Each test-tube rack has a sole, a sheet seat and a top plate, and four of these hold them together. We build 400 racks a year, so 1,600 are needed.

Take the sole's upper face as zero. The pillar stands on it, and an M3 x 10 countersunk screw comes up through 5 mm of sole. The pillar passes through the 0.8 mm stainless seat, whose upper face is at 30 mm, and ends flush with the upper face of the 1.5 mm stainless top plate at 150 mm. Both sheets will be joined to it permanently.

Its axis is 7 mm from the top plate's edge and 40 mm from the nearest tube's axis; the tubes are 50 mm across. A full rack weighs 3.4 kg and is lifted by the top plate. Buffer solutions get spilled on it.

A full rack hangs 33 N on four pillars, about 8 N each, so strength doesn't set the diameter. The M3 thread does: a 6 mm bar leaves 1.5 mm of wall round it. It also stays well inside the 7 mm to the plate's edge.

At 1,600 a year every extra operation counts. I use bright stainless 304 bar, sawn to 150 mm and tapped at one end. There are no shoulders to turn. The bar passes straight through holes in seat and top plate and is welded there, and as all three are stainless the joint suits both the weld and the buffers.

The screw reaches 5 mm into the pillar. The thread is 7 mm deep, so the screw tightens on the sole before it runs out of thread.

The model, in FreeCAD:

```python
"""Rack pillar."""

import FreeCAD as App
import Part
from FreeCAD import Vector

PILLAR_D, PILLAR_L = 6, 150
PITCH = {2: 0.4, 3: 0.5, 4: 0.7, 5: 0.8, 6: 1, 8: 1.25, 10: 1.5}
CORE = {2: 1.6, 3: 2.5, 4: 3.3, 5: 4.2, 6: 5, 8: 6.8, 10: 8.5}
Z = Vector(0, 0, 1)


def bore(shape, point, way, d, depth):
    return shape.cut(Part.makeCylinder(d / 2, depth, point, way))


def tap(shape, point, way, d, depth):
    """A blind thread, drilled three pitches deeper."""
    shape = bore(shape, point, way, d, depth)
    return bore(shape, point, way, CORE[d], depth + 3 * PITCH[d])


pillar = Part.makeCylinder(PILLAR_D / 2, PILLAR_L)
pillar = tap(pillar, Vector(0, 0, 0), Z, 3, 7)

result = pillar
Part.show(result)
```
